When a drone's arm is folded, its locking collar is unscrewed and slid outward along the arm. Something must keep it from running on down the tube. Datum: the outer end of the joint's sleeve, x = 0, x outward.

- Tube beyond the sleeve: 40 mm outside, 1.5 mm wall. It carries the arm's bending, so it must not be drilled. The motor's pod is clamped on its outer end, its leads run through the tube to plugs in the drone's body, and on the two rear arms a cable tie holds a hose to the tube.
- Sleeve: 44 mm outside, ending at x = 0.
- Collar: about 0.1 kg, moved by hand. Its leading face is a ring from 44.4 to 49 mm across and must stop at x = 0.
- It must come off the tube if the collar is ever replaced.
- Rain, chemicals and hosing; 480 pieces a year.

With no hole allowed in the tube, I clamp a split ring round it. The only load is a light collar pushed by hand, so PA12 is enough. Powder printing makes ring, lugs and slit in one piece without a tool.

The ring has a 40 mm bore and is 47 mm across. Its flat inner face butts against the sleeve's end and stands 1.3 mm proud of the collar's bore all round, so it catches the collar squarely. It is 8 mm long with a 3.5 mm wall, and only the far edge is chamfered, by 1 mm.

A 1.6 mm slit divides a lug 10 mm thick. An M3 screw crosses it 26.5 mm from the tube's axis, outside the ring, and draws the bore tight. To change a collar, the pod comes off first. Its leads are unplugged in the body and drawn out through the tube, or ring and collar would stay strung on them. On a rear arm the hose's tie is cut too. Loosened, the ring then slides off the tube's end and the collar can follow.

The part in build123d (millimetres):

```python
"""Stop ring. A pinch clamp, which comes off for a change of collar.

The tube's axis is z here: z = 0 is the face at the sleeve's end, and z runs outward, as x does in the brief.
"""

from build123d import *

UP = (Align.CENTER, Align.CENTER, Align.MIN)
CUT = Mode.SUBTRACT
CLEAR = {3: 3.4, 4: 4.5, 5: 5.5, 8: 8.5}
TUBE_D = 40
STOP_D, STOP_L, STOP_CHAMFER, STOP_LUG = 47, 8, 1, (12, 10)
SLIT = 1.6
ALONG_X = Rot(0, 90, 0)
STOP_BOLT = Pos(0, STOP_D / 2 + 3, STOP_L / 2) * ALONG_X

reach, height = STOP_LUG
with BuildPart() as ring:
    Cylinder(STOP_D / 2, STOP_L, align=UP)
    chamfer(ring.edges().sort_by(Axis.Z)[-1], STOP_CHAMFER)
    with BuildSketch(Plane(STOP_BOLT)):
        with Locations((0, 4 - reach / 2)):
            RectangleRounded(STOP_L, reach, 2)
    extrude(amount=height / 2, both=True)
    Cylinder(TUBE_D / 2, STOP_L, align=UP, mode=CUT)
    with Locations(STOP_BOLT):
        Box(2 * STOP_L, 2 * reach, SLIT, mode=CUT)
        Cylinder(CLEAR[3] / 2, height, mode=CUT)

result = ring.part
```
